- Closes the gear train of a small aircraft servo and hangs the servo in the airframe.
- Datum: lower joint face z 0; y from mid-length, lead end negative; axes on the centreline.
- Case below: 12 x 30 mm, with a 0.8 mm high locating lip at the lead end and a 5.6 x 0.6 key at y 14.
- Output, y −4.4: 10 x 2.5 mm bearing, underside z 10.15, 100 N sideways, also held against a pull; a 5.9 mm spline leaves upward, horn from z 14.1.
- Pins to steady: 1.1 mm at y 2.25, top z 11.5; 1.0 mm at y 8.5, top z 6.95.
- Gears inside (radius, top z): 5.1, 10.0 at y −4.4; 5.12, 4.95 and 2.44, 10.05 at y 2.25; 5.02, 1.75 and 1.76, 5.15 at y 8.5.
- Airframe plate at z 1.7, cut-out 12.5 x 32; grommets for 4.6 mm holes, 38 apart, entered from the ends.
- Thread-forming 1.4 mm screws at x ±4.4, y ±13.4, tips z 4.5.
- Self-adhesive label on the roof: 0.1 mm thick, 10.4 wide, y 3.3 to 14.2, cut out to a radius of 4.7 round the axis at y 2.25.
- 50,000 yearly.

The bearing and both pins must keep their distances, so their seats stand on one core of the mould. I use PA6-GF30, injection moulded and parted under the tabs.

The roof is flat at z 8.1 and rises only over the tall gears: two domes to 12.1 and a bearing crown to 13.5. The wheels nearly fill the 12 mm width, so the side walls are relieved to about 0.7 mm beside them.

The bearing slides into a 10.01 mm seat. Above it a lip 0.75 mm thick, open to 7.4 mm, catches a pull after 0.1 mm of float. Between that seat and the middle pin's blind hole 1.1 mm of wall remains.

The tabs are 2 mm thick, with their holes open to the ends for the grommets, and blend into the end walls. Since they are in one piece with the bearing seat, the side load goes straight to the airframe. The screws cut into 1.2 mm pilots, 6 mm deep.

The model, in build123d:

```python
"""Gear cover. Heights count from the floor under the servo: the lower joint face, z 0 in the brief, is at SEAM_Z = 19.3 here."""

import math
from collections import namedtuple
from build123d import *

LENGTH, WIDTH, HEIGHT = 30, 12, 32
CORNER_R, EDGE_R, DRAFT = 1.0, 0.35, 0.5
WALL = 1.0
BASE_Z = 0.8
SEAM_Z = 19.3
ROOF_Z = 27.4
DOME_Z = 31.4
CROWN_Z = BASE_Z + HEIGHT
OUTPUT_DOME_R, IDLER_DOME_R, CROWN_R = 6.8, 4.5, 6.0
TAB_SPAN, TAB_Z, TAB_T, TAB_R = 41.8, 21, 2, 0.8
TAB_HOLE_D, TAB_HOLE_PITCH, TAB_MOUTH, TAB_BLEND_R = 4.6, 38, 2.8, 0.4
LABEL_MARGIN = 0.7
LABEL_R = 0.6
LABEL_RECESS = 0.2
SCREW_X, SCREW_Y = 4.4, 13.4
SCREW_HOLE_D, SCREW_PILOT_D, SCREW_PILOT_L, SCREW_BOSS_R = 1.55, 1.2, 6, 1.7
LIP_H = 0.8
LIP_PLAY = 0.05
KEY_W, KEY_T, KEY_Y = 5.6, 0.6, 14
INSIDE_R = 0.25
LEAD_IN = 0.3
Teeth = namedtuple("Teeth", "module count shift angle foot tip")
SECOND_WHEEL = Teeth(0.2, 49, -0.49, 20, 4.69, 5.02)
THIRD_WHEEL = Teeth(0.34, 29, -0.31, 23.5, 4.59, 5.12)
OUTPUT_WHEEL = Teeth(0.475, 20, -0.1, 23.5, 4.38, 5.1)
OUTPUT_Y = -4.4
MIDDLE_Y = OUTPUT_Y + 6.65  # under the smaller dome, at the last stage's centre distance
FAR_Y = MIDDLE_Y + 6.25
WHEEL_GAP = 0.4
OUTPUT_GAP = 0.3
GEAR_ROOM, TIP_ROOM = 0.25, 0.18  # from a wheel's face and from its tips to the case
PIN_SEAT_PLAY = 0.01
PIN_BOSS_R, PIN_CHAMFER, PIN_END_PLAY = 1.4, 0.1, 0.1
MIDDLE_PIN_D, MIDDLE_PIN_Z, MIDDLE_PIN_L = 1.1, 14.8, 16
FAR_PIN_D, FAR_PIN_Z, FAR_PIN_L = 1.0, 19.25, 7
FIRST_Z, FIRST_FACE = 17.95, 1.0
SECOND_Z = FIRST_Z + FIRST_FACE + WHEEL_GAP
SECOND_FACE = 1.7
THIRD_Z, THIRD_FACE = SECOND_Z + SECOND_FACE + WHEEL_GAP, 2.8
OUTPUT_Z = THIRD_Z + THIRD_FACE + OUTPUT_GAP
UPPER_BEARING = (6, 10, 2.5)
UPPER_BEARING_Z = 29.45
OUTPUT_FLOAT = 0.1
BEARING_PLAY = 0.01
CROWN_HOLE_D = 7.4
MIDDLE_BOSS_Z, FAR_BOSS_Z = UPPER_BEARING_Z, OUTPUT_Z  # the cover's bosses above the gears on the two pins
SLOPE = math.tan(math.radians(DRAFT))
UP = (Align.CENTER, Align.CENTER, Align.MIN)
DOWN = (Align.CENTER, Align.CENTER, Align.MAX)
SCREW_PLACES = [(sx * SCREW_X, sy * SCREW_Y) for sy in (-1, 1) for sx in (-1, 1)]


def level(z):
    return Plane.XY.offset(z)


def key_outline(play=0):
    """The key at the far end, where the second wheel leaves no room for a lip."""
    with BuildSketch() as outline:
        with Locations((0, KEY_Y)):
            Rectangle(KEY_W + 2 * play, KEY_T + 2 * play)
    return outline.sketch


def drafted_room(wall, bottom, top):
    """The inside of the case, with a screw boss in each corner. It narrows upward by the draft."""
    boss_r = SCREW_BOSS_R + (top - bottom) * SLOPE
    with BuildPart() as room:
        with BuildSketch(level(bottom)):
            Rectangle(WIDTH - 2 * wall, LENGTH - 2 * wall)
        extrude(amount=top - bottom, taper=DRAFT)
        with BuildSketch(level(top)):
            with GridLocations(WIDTH, LENGTH, 2, 2):
                RectangleRounded(WIDTH - 2 * (SCREW_X - boss_r), LENGTH - 2 * (SCREW_Y - boss_r), boss_r)
        extrude(amount=bottom - top, taper=DRAFT, mode=Mode.SUBTRACT)
        upright = room.edges().filter_by(lambda edge: edge.bounding_box().size.Z > WALL)
        fillet([edge for edge in upright if abs(edge.center().X) > SCREW_X + INSIDE_R / 2 or abs(edge.center().Y) > SCREW_Y + INSIDE_R / 2], INSIDE_R)
    return room.part


def label_outline(play=0):
    with BuildSketch() as outline:
        with Locations((0, LENGTH / 2 - LABEL_MARGIN - play)):
            RectangleRounded(WIDTH - 2 * (LABEL_MARGIN + play), LENGTH / 2 - LABEL_MARGIN, LABEL_R, align=(Align.CENTER, Align.MAX))
    return outline.sketch


def drafted_cylinder(r, height, align=UP, mode=Mode.ADD):
    """Radius r at the foot (UP) or at the head (DOWN), and narrower by the draft at the other end."""
    radii = (r, r - height * SLOPE)
    return Cone(*(radii if align == UP else radii[::-1]), height, align=align, mode=mode)


def domes():
    """The domes over the output gear and the middle pin, and the bearing crown, cut flat by the sides of the cover."""
    foot = ROOF_Z - WALL
    with BuildPart() as domed:
        for y, r, top in ((MIDDLE_Y, IDLER_DOME_R, DOME_Z), (OUTPUT_Y, OUTPUT_DOME_R, DOME_Z), (OUTPUT_Y, CROWN_R, CROWN_Z)):
            with BuildPart():
                with Locations((0, y, foot)):
                    drafted_cylinder(r + (top - foot) * SLOPE, top - foot)
                fillet(edges().group_by(Axis.Z)[-1], EDGE_R)
        with BuildSketch(level(TAB_Z)):
            Rectangle(WIDTH, LENGTH)
        extrude(amount=CROWN_Z - TAB_Z + 1, taper=DRAFT, mode=Mode.INTERSECT)
    return domed.part


def cover_room():
    """What the gear cover encloses."""
    bearing_r = (UPPER_BEARING[1] + BEARING_PLAY) / 2
    with BuildPart() as room:
        with Locations((0, MIDDLE_Y, ROOF_Z - 2 * WALL)):
            drafted_cylinder(IDLER_DOME_R - WALL, DOME_Z - ROOF_Z + WALL)
        with Locations((0, OUTPUT_Y, UPPER_BEARING_Z)):
            Cylinder(CROWN_R, DOME_Z - UPPER_BEARING_Z, align=UP, mode=Mode.SUBTRACT)
        with Locations((0, MIDDLE_Y, MIDDLE_BOSS_Z)):
            Cylinder(MIDDLE_PIN_D / 2 + 1.2 * WALL, DOME_Z - MIDDLE_BOSS_Z, align=UP, mode=Mode.SUBTRACT)
        with Locations((0, OUTPUT_Y, ROOF_Z - 2 * WALL)):
            drafted_cylinder(OUTPUT_DOME_R - WALL, UPPER_BEARING_Z - ROOF_Z + 2 * WALL)
        with Locations((0, 0, SEAM_Z)):
            Box(WIDTH, LENGTH, ROOF_Z - WALL - LABEL_RECESS - SEAM_Z, align=UP)
        add(drafted_room(WALL, SEAM_Z, DOME_Z), mode=Mode.INTERSECT)
        for y, wheel, top in ((OUTPUT_Y, OUTPUT_WHEEL, UPPER_BEARING_Z), (MIDDLE_Y, THIRD_WHEEL, OUTPUT_Z + GEAR_ROOM), (FAR_Y, SECOND_WHEEL, THIRD_Z)):
            with Locations((0, y, SEAM_Z)):  # the side walls are relieved for the wheels
                drafted_cylinder(wheel.tip + TIP_ROOM + (top - SEAM_Z) * SLOPE / 2, top - SEAM_Z)
        with Locations((0, FAR_Y, FAR_BOSS_Z)):
            Cylinder(PIN_BOSS_R, ROOF_Z - FAR_BOSS_Z, align=UP, mode=Mode.SUBTRACT)
        with BuildSketch(level(SEAM_Z)):
            add(key_outline(LIP_PLAY))
        extrude(amount=LIP_H + PIN_END_PLAY)
        with Locations((0, OUTPUT_Y, UPPER_BEARING_Z)):  # the outer ring slides in; the crown takes a pull on the horn
            Cylinder(bearing_r, UPPER_BEARING[2] + OUTPUT_FLOAT, align=UP)
            Cone(bearing_r + LEAD_IN / 2, bearing_r, LEAD_IN, align=UP)
        for y, d, boss, top in ((MIDDLE_Y, MIDDLE_PIN_D, MIDDLE_BOSS_Z, MIDDLE_PIN_Z + MIDDLE_PIN_L), (FAR_Y, FAR_PIN_D, FAR_BOSS_Z, FAR_PIN_Z + FAR_PIN_L)):
            with Locations((0, y, boss)):  # blind holes for the tops of the pins
                r = (d + PIN_SEAT_PLAY) / 2
                Cylinder(r, top + PIN_END_PLAY - boss, align=UP)
                Cone(r + PIN_CHAMFER, r, PIN_CHAMFER, align=UP)
    return room.part


def tab_blends():
    """The blends from the top of each tab into the end wall."""
    z, inset = TAB_Z + TAB_T, TAB_T * SLOPE
    with BuildPart() as blends:
        with Locations((0, 0, z)):
            Box(2 * WIDTH, TAB_SPAN, TAB_BLEND_R, align=DOWN)
        with BuildSketch(level(z)):
            RectangleRounded(WIDTH - 3 * inset, LENGTH - 3 * inset, CORNER_R)
        extrude(amount=2 * TAB_BLEND_R)
        fillet(blends.faces().filter_by(Axis.Z).sort_by(Axis.Z)[1].inner_wires()[0].edges(), TAB_BLEND_R)
        with BuildSketch(level(TAB_Z)):
            Rectangle(WIDTH - EDGE_R, LENGTH + 4 * TAB_BLEND_R)
        extrude(amount=2 * TAB_T, taper=DRAFT, mode=Mode.INTERSECT)
    return blends.part


with BuildPart() as cover:
    with BuildSketch(level(TAB_Z)):
        RectangleRounded(WIDTH, LENGTH, CORNER_R)
    extrude(amount=ROOF_Z - TAB_Z, taper=DRAFT)
    fillet(cover.edges().group_by(Axis.Z)[-1], EDGE_R)
    with BuildSketch(level(ROOF_Z)):
        add(label_outline())
    extrude(amount=-LABEL_RECESS, mode=Mode.SUBTRACT)
    add(domes())
    with BuildSketch(level(SEAM_Z)):
        RectangleRounded(WIDTH, LENGTH, CORNER_R)
    extrude(amount=TAB_Z - SEAM_Z)
    with BuildPart() as tabs:
        with BuildSketch(level(TAB_Z)):
            RectangleRounded(WIDTH, TAB_SPAN, TAB_R)
        extrude(amount=TAB_T, taper=DRAFT)
        fillet(tabs.edges().group_by(Axis.Z)[-1], EDGE_R / 2)
        with BuildSketch(level(TAB_Z)):
            with GridLocations(0, TAB_HOLE_PITCH, 1, 2):
                Circle(TAB_HOLE_D / 2)
            with GridLocations(0, TAB_SPAN, 1, 2):
                Rectangle(TAB_MOUTH, TAB_SPAN - TAB_HOLE_PITCH)
        extrude(amount=TAB_T, mode=Mode.SUBTRACT)
    add(tab_blends())
    add(cover_room(), mode=Mode.SUBTRACT)
    with Locations((0, OUTPUT_Y, CROWN_Z)):
        Hole(CROWN_HOLE_D / 2, WALL)
    with Locations(level(SEAM_Z)), Locations(*SCREW_PLACES):
        Cylinder(SCREW_PILOT_D / 2, SCREW_PILOT_L, align=UP, mode=Mode.SUBTRACT)
        Cone(SCREW_HOLE_D / 2, SCREW_PILOT_D / 2, LEAD_IN, align=UP, mode=Mode.SUBTRACT)

result = cover.part
```
